- Drives an amphibious drone under water from its right wing tip, ahead and astern.
- Must give 30 N for the seconds in which the craft leaves the water, at about 3,800 rpm and 0.24 N·m. Top speed 4,500 rpm.
- Turns counter-clockwise seen from ahead when it drives forward.
- Datum: the motor's mounting plane, plus forward, on the shaft's axis.
- Motor: an outer rotor 28 mm across from -4.6 to -24, closed at the rear, with two M2.5 threads in that end on a 12 mm circle.
- Fixed cones ahead and behind are 32 mm across; the rear one starts at -29.
- Duct bore: 66 mm. Support arms lie ahead of 0.
- Runs flooded in fresh and salt water.
- 25 a year, with as many of the opposite hand.

The rotor fills the middle of the duct, so the hub is a cup that fits round it. The bore is 28.3 mm and the outside 32 mm, flush with the cones. A 2 mm floor takes two M2.5 screws from behind.

Three blades are trimmed to 64.2 mm across, 0.9 mm from the duct. Their angles fall from 42° at 14 mm radius to 27° at 24 mm and 20° at 33 mm, which keeps the pitch near 77 mm all along: 2π × 24 × tan 27°. The sections are plain ellipses, since the blades must also drive astern.

At 30 N each blade carries 10 N. About 10 mm out from the root that is 100 N·mm on a section 18 × 2 mm, or 14 MPa, which PA12 bears. I sinter it with the axis upright for a round hub; 25 of each hand don't pay for moulds.

The part in build123d (millimetres):

```python
"""Right tip propeller."""

import math
from build123d import *

FAR = 200  # through cuts
POD_D = 32
WET_D = 28
WET_L = 24
WET_PROP_PCD, CUP_Z, CUP_FLOOR = 12, -6, 2
TIP_BLADES = (3, 32.2, -14, [(14, 17, 42), (24, 24, 27), (33, 20, 20)])  # count, tip radius, z, (radius, chord, pitch angle)
CLEAR = {2.2: 2.4, 2.5: 2.9, 3: 3.4, 4: 4.5, 10: 10.5}
X = Vector(1, 0, 0)
Y = Vector(0, 1, 0)
LOW = (Align.CENTER, Align.CENTER, Align.MIN)
CUT, KEEP = Mode.SUBTRACT, Mode.INTERSECT


def lift(place, by):
    return place * Pos(0, 0, by)


def ring(diameter, count, start=0):
    return [(diameter / 2 * math.cos(a), diameter / 2 * math.sin(a)) for a in (math.radians(start + 360 * k / count) for k in range(count))]


def flat_places(points, z=0, on=Location()):
    return [on * Pos(x, y, z) for x, y in points]


def pegs(places, d, start, end, mode=Mode.ADD):
    """A cylinder along the z of each place."""
    with Locations(*[lift(p, (start + end) / 2) for p in places]):
        Cylinder(d / 2, abs(end - start), mode=mode)


def holes(places, d, start, end):
    pegs(places, d, start, end, CUT)


def mouths(places, d, edge=0.4):
    """A 90 degree lead-in at each hole's mouth, for holes that run down from their places."""
    with Locations(*[lift(p, -edge) for p in places]):
        Cone(d / 2, d / 2 + edge + 0.2, edge + 0.2, align=LOW, mode=CUT)


HERE = [Location()]


def blade(rows):
    """Elliptic sections along x, from (radius, chord, pitch angle, height, thickness)."""
    return Solid.make_loft([Wire([Edge.make_ellipse(c / 2, t / 2, Plane(origin=(r, 0, z), x_dir=Y.rotate(Axis.X, -angle), z_dir=X))]) for r, c, angle, z, t in rows])


blades = TIP_BLADES
hand = 1

count, tip, z, rows = blades
with BuildPart() as propeller:
    with PolarLocations(0, count):
        add(blade([(r, c, angle, z, 2.4 - r / 40) for r, c, angle in rows]))
    pegs(HERE, 2 * tip - 0.2, -FAR, FAR, KEEP)
    pegs(HERE, POD_D, -WET_L - CUP_FLOOR, CUP_Z)
    holes(HERE, WET_D + 0.3, -WET_L, 0)
    mouths([Pos(0, 0, CUP_Z)], WET_D + 0.3)
    holes(flat_places(ring(WET_PROP_PCD, 2)), CLEAR[2.5], -WET_L - CUP_FLOOR, 0)

result = propeller.part.mirror(Plane.XZ) if hand > 0 else propeller.part
```
